The pan carries a 3.5-inch drive between steel guides 104.6 mm apart. Datum: centreline x, front plate's front face y, sliding plane z.

- Drive: 101.6 wide, 26.1 high, top below z 28.6. Connector end at y 165.5 or 151.8.
- 6-32 holes, ahead of that end: below, x ±47.63, at 41.28 and 85.73 (heads 5.4 × 1.3); sides, 6.35 above the base, at 28.5, 70.1 and 130.1 (100° heads, 5.5).
- Bay stop: y 163.2.
- Front plate, 0.8 thick: 2.2 mm screws at x/z ±48.4/8, ±48.4/22 and 1.4/5; 2 mm pegs at ±48.4/15. Its top edge folds back over the walls to y 4.4, with its underside at z 27.7.
- Light bars on the floor: four, 3.2 × 1.3, from x -35.2 at 6.45 pitch. Hold down their webs (4.5 × 2, top at z 1.05) in five rows from y 54.9, 23 apart: outer gaps, then middle gap, alternately.
- Contact springs, 6 wide, clip into the walls at y 41 and 104; their tips dip in 9.4 further back.

Shock load 66 N; 100,000 a year.

Height decides the section. I use 0.8 mm galvanised DX51D, with the floor stepped up 1.4 at each side and dimples 0.2 high as seats. The drive's base is then at 2.4 and its top at 28.5, and the 1.3 mm screw heads stay above the sliding plane.

Walls 102.4 apart inside leave 0.4 beside the drive and 0.3 to each guide. Their holes are countersunk to 5.6, so side screws lie flush.

The dimples end just short of the wall's bend, which is cut away beside them. Eight tabs, lanced from the floor, hold the light pipe's webs; their tops stay 0.45 below the drive. Slots in the walls take the contact springs.

In front, two ears folded from the walls and a sill from the floor lie flat on the plate and take the screws. A progressive die makes it all from one strip, with 0.64 inside radii. The floor's 140 vents let air through and save mass.

The model, in FreeCAD:

```python
"""Pan."""

import math

import FreeCAD as App
import Part
from FreeCAD import Vector

DRIVE_HOLE_X, BOTTOM_HOLES = 95.25 / 2, (41.28, 41.28 + 44.45)
SIDE_HOLE_Z, SIDE_HOLES = 6.35, (28.5, 28.5 + 41.6, 28.5 + 101.6)
DRIVE_ENDS = (165.5, 151.8)  # the drive plugs in directly, or sits forward of the enclosure's interposer
DRIVE_CLEAR = 3.8  # from below: 6-32 wafer-head screws, with flat heads of 5.4 x 1.3 at most
SIDE_CLEAR, SIDE_SINK_D, SIDE_CONE = 4.2, 5.6, 100  # from the side: 6-32 countersunk tray screws, whose heads of 5.5 lie flush
HALF_W = 52
HALF_H = 13.5
MID = 15
TOP = MID + HALF_H
SHEET = 0.8
BEND_R = 0.8 * SHEET
PAN_FRONT, PAN_REAR, WALL_TOP = 2 * SHEET + BEND_R, 163.2, 15
FLOOR_X, LEDGE_X, LEDGE_RISE = 37.4, 39.4, 1.4
DIMPLE_D, DIMPLE_H = 5.4, 0.2
SEAT = LEDGE_RISE + SHEET + DIMPLE_H
WALL_X, POST_TOP = HALF_W - SHEET / 2, TOP - SHEET - 0.3
PAN_SECTION = [(0, SHEET / 2), (FLOOR_X, SHEET / 2), (LEDGE_X, LEDGE_RISE + SHEET / 2), (WALL_X, LEDGE_RISE + SHEET / 2), (WALL_X, POST_TOP)]
WALL_EDGE = [(PAN_FRONT, POST_TOP, 0.5), (7.5, POST_TOP, 1), (11, WALL_TOP, 2), (152, WALL_TOP, 5), (PAN_REAR, 11.8, 1.5)]  # y, z, radius
NOTCH_X, NOTCH_Y = (-2.5, 43), 161.2
VENT_D = 4
VENTS = [(-10 + 5 * (row % 2) + 10 * i, 157.8 - 4.8 * row) for row in range(31) for i in range(5 - row % 2)]
DIMPLES = [(side * DRIVE_HOLE_X, end - y) for side in (-1, 1) for end in DRIVE_ENDS for y in BOTTOM_HOLES]
WALL_HOLES, WALL_HOLE_Z = [end - y for end in DRIVE_ENDS for y in SIDE_HOLES], SEAT + SIDE_HOLE_Z
RELIEF_L, RELIEF_TOP = 4.5, 3.8  # the reliefs beside the dimples run through the wall's bend
LEDGE_SLOT, LEDGE_SLOT_L, LEDGE_SLOT_W = (47, 149.6), 4.6, 3.2
EAR_SECTION = [(WALL_X, PAN_FRONT + 1), (WALL_X, 1.5 * SHEET), (43.5, 1.5 * SHEET)]
EAR_HALF, EAR_R = 11.5, 1.5
SILL_SECTION = [(PAN_FRONT + 1, SHEET / 2), (1.5 * SHEET, SHEET / 2), (1.5 * SHEET, 8)]
SILL_X, SILL_RELIEF, SILL_RELIEF_Y = (-11, 35.5), 1, PAN_FRONT + SHEET
APRON_X, APRON_Y = 50, SHEET + 0.1
SCREW_X = 48.4
SCREW_Z = 7
SCREW_CLEAR = 2.7
EAR_SCREWS, SILL_SCREW = [(i * SCREW_X, MID + j * SCREW_Z) for i in (-1, 1) for j in (-1, 1)], (1.4, 5)
SCREWS = [*EAR_SCREWS, SILL_SCREW]
PEG_HOLE = 2.2
PEG_SLOT = 0.5
SLOT_L, CLIP_SLOT_W, TIP_SLOT_W, TIP_SLOT = 6.4, 1.2, 1.2, 9.4  # the clip goes through its slot root first
SIDE_FINGERS = (41, 104)
BAR_PITCH = 6.45
BARS = [-35.2 + BAR_PITCH * i for i in range(4)]
TAB_W, TAB_H, TAB_ROOT, OPENING_W, OPENING_L = 2.2, 1.15, 0.8, 4.8, 7.3
TAB_SECTION = [(TAB_ROOT, SHEET / 2), (0, SHEET / 2), (-1.9, SHEET / 2 + TAB_H), (-4.2, SHEET / 2 + TAB_H)]
TABS = [(BARS[gap] + BAR_PITCH / 2, 58 + 23 * row) for row in range(5) for gap in ((1,) if row % 2 else (0, 2))]  # roots

X, Y, Z = Vector(1, 0, 0), Vector(0, 1, 0), Vector(0, 0, 1)
XY = App.Rotation()
XZ = App.Rotation(X, 90)
YZ = App.Rotation(Vector(1, 1, 1), 120)


def folded(points, thickness, radius, origin, rotation):
    """The section of a bent sheet, from the corners of its middle line and the inside radius."""
    half = thickness / 2
    middle = radius + half
    stops = []  # single points, and bends of three points
    # Up the left side of the middle line, then back down the other
    for line in (points, points[::-1]):
        corners = [Vector(*p) for p in line]
        along = [(b - a).normalize() for a, b in zip(corners, corners[1:])]
        left = [Vector(-d.y, d.x, 0) for d in along]
        stops.append((corners[0] + left[0] * half,))
        for i, corner in enumerate(corners[1:-1]):
            d1, d2, n1, n2 = along[i], along[i + 1], left[i], left[i + 1]
            turn = math.copysign(1, d1.cross(d2).z)
            reach = middle * math.tan(d1.getAngle(d2) / 2)
            centre = corner - d1 * reach + n1 * (turn * middle)
            bend = turn * (middle - turn * half)
            stops.append(tuple(centre - n * bend for n in (n1, (n1 + n2).normalize(), n2)))
        stops.append((corners[-1] + left[-1] * half,))
    edges = []
    for stop, following in zip(stops, stops[1:] + stops[:1]):
        if len(stop) == 3:
            edges.append(Part.Arc(*stop).toShape())
        edges.append(Part.LineSegment(stop[-1], following[0]).toShape())
    face = Part.Face(Part.Wire(edges))
    face.Placement = App.Placement(origin, rotation)
    return face


def slot(length, width, origin, rotation):
    """The face of a round-ended slot along X."""
    r = width / 2
    c = length / 2 - r
    face = Part.Face(Part.Wire([
        Part.LineSegment(Vector(-c, -r, 0), Vector(c, -r, 0)).toShape(),
        Part.Arc(Vector(c, -r, 0), Vector(c + r, 0, 0), Vector(c, r, 0)).toShape(),
        Part.LineSegment(Vector(c, r, 0), Vector(-c, r, 0)).toShape(),
        Part.Arc(Vector(-c, r, 0), Vector(-c - r, 0, 0), Vector(-c, -r, 0)).toShape(),
    ]))
    face.Placement = App.Placement(origin, rotation)
    return face


def edges_along(shape, axis):
    return [e for e in shape.Edges if abs(e.tangentAt(e.FirstParameter).dot(axis)) > 0.9999]


def centred_box(size, centre):
    return Part.makeBox(size.x, size.y, size.z, centre - size * 0.5)


def rounded_box(size, centre, axis, radius):
    """A box about its centre, with its edges along the axis rounded."""
    box = centred_box(size, centre)
    return box.makeFillet(radius, edges_along(box, axis))


def screw_holes():
    """The holes for the screws and pegs at the front plate."""
    holes = [Part.makeCylinder(SCREW_CLEAR / 2, PAN_FRONT, Vector(x, 0, z), Y) for x, z in SCREWS]
    holes.append(Part.makeCylinder(PEG_HOLE / 2, PAN_FRONT, Vector(-SCREW_X, 0, MID), Y))
    holes.append(slot(PEG_SLOT + PEG_HOLE, PEG_HOLE, Vector(SCREW_X, 0, MID), XZ).extrude(Y * PAN_FRONT))
    return holes


def both_sides(half):
    return [(-x, z) for x, z in half[:0:-1]] + half[1:]


pan = folded(both_sides(PAN_SECTION), SHEET, BEND_R, Vector(0, 0, 0), XZ).extrude(Y * PAN_REAR)
outline = [(PAN_FRONT, -1), *[(y, z) for y, z, r in WALL_EDGE], (PAN_REAR, -1), (PAN_FRONT, -1)]
profile = Part.Face(Part.makePolygon([Vector(-HALF_W - 1, y, z) for y, z in outline])).extrude(X * (2 * (HALF_W + 1)))
for y, z, r in WALL_EDGE:
    corner = Vector(0, y, z)
    edge = min(profile.Edges, key=lambda e: e.CenterOfMass.distanceToPoint(corner))
    profile = profile.makeFillet(r, [edge])
pan = pan.common(profile)

# Front end: apron, sill and ears
apron = both_sides([*PAN_SECTION[:3], (APRON_X, PAN_SECTION[3][1])])
pan = pan.fuse(folded(apron, SHEET, BEND_R, Vector(0, APRON_Y, 0), XZ).extrude(Y * PAN_FRONT)).removeSplitter()
pan = pan.cut(
    centred_box(
        Vector(SILL_X[1] - SILL_X[0] + 2 * SILL_RELIEF, 2 * SILL_RELIEF_Y, 2 * SHEET),
        Vector(sum(SILL_X) / 2, 0, 0),
    )
)
pan = pan.fuse(
    folded(SILL_SECTION, SHEET, BEND_R, Vector(SILL_X[0], 0, 0), YZ).extrude(X * (SILL_X[1] - SILL_X[0]))
)
for side in (-1, 1):
    ear = [(side * x, y) for x, y in EAR_SECTION]
    pan = pan.fuse(folded(ear, SHEET, BEND_R, Vector(0, 0, MID - EAR_HALF), XY).extrude(Z * (2 * EAR_HALF)))
pan = pan.removeSplitter()
front = App.BoundBox(-APRON_X, 0, SEAT, APRON_X, PAN_REAR, TOP)
pan = pan.makeFillet(EAR_R, [e for e in edges_along(pan, Y) if front.isInside(e.CenterOfMass)])
pan = pan.cut(screw_holes())

# Drive seats; the screws' heads lie in the step under the ledge
dimples = [
    Part.makeCone(DIMPLE_D / 2 + DIMPLE_H, DIMPLE_D / 2, DIMPLE_H, Vector(x, y, LEDGE_RISE))
    for x, y in DIMPLES
]
pan = pan.fuse([dimple.translated(Z * SHEET) for dimple in dimples]).cut(dimples)
holes = [Part.makeCylinder(DRIVE_CLEAR / 2, SEAT, Vector(x, y, 0)) for x, y in DIMPLES]
holes += [Part.makeCylinder(VENT_D / 2, SEAT, Vector(x, y, 0)) for x, y in VENTS]
holes.append(slot(LEDGE_SLOT_L, LEDGE_SLOT_W, Vector(*LEDGE_SLOT, 0), XY).extrude(Z * SEAT))
pan = pan.cut(holes)
for points, width, length, r in (
    ([(x, y + TAB_ROOT - OPENING_L / 2) for x, y in TABS], OPENING_W, OPENING_L, 0.3),
    ([(sum(NOTCH_X) / 2, NOTCH_Y + 2)], NOTCH_X[1] - NOTCH_X[0], 4, 1),
):
    pan = pan.cut([rounded_box(Vector(width, length, SEAT), Vector(x, y, SEAT / 2), Z, r) for x, y in points])

# Tabs over the light pipe's webs
tab = folded(TAB_SECTION, SHEET, BEND_R, Vector(-TAB_W / 2, 0, 0), YZ).extrude(X * TAB_W)
pan = pan.fuse([tab.translated(Vector(x, y, 0)) for x, y in TABS])

# Walls: countersunk holes for the drive, and slots for the fingers
sink_depth = SIDE_SINK_D / 2 / math.tan(math.radians(SIDE_CONE / 2))
for side in (-1, 1):
    for y in WALL_HOLES:
        start, inward = Vector(side * HALF_W, y, WALL_HOLE_Z), Vector(-side, 0, 0)
        hole = Part.makeCylinder(SIDE_CLEAR / 2, 2 * SHEET, start, inward)
        sink = Part.makeCone(SIDE_SINK_D / 2, 0, sink_depth, start, inward)
        pan = pan.cut(hole.fuse(sink))
for along, width in ((-CLIP_SLOT_W / 2, CLIP_SLOT_W), (TIP_SLOT, TIP_SLOT_W)):
    pan = pan.cut([
        rounded_box(Vector(2 * HALF_W, width, SLOT_L), Vector(0, y + along, WALL_HOLE_Z), X, 0.2)
        for y in SIDE_FINGERS
    ])
pan = pan.cut([
    centred_box(Vector(2 * (SHEET + BEND_R), RELIEF_L, 2 * RELIEF_TOP), Vector(HALF_W * x / abs(x), y, 0))
    for x, y in DIMPLES
])

result = pan.removeSplitter()
Part.show(result)
```
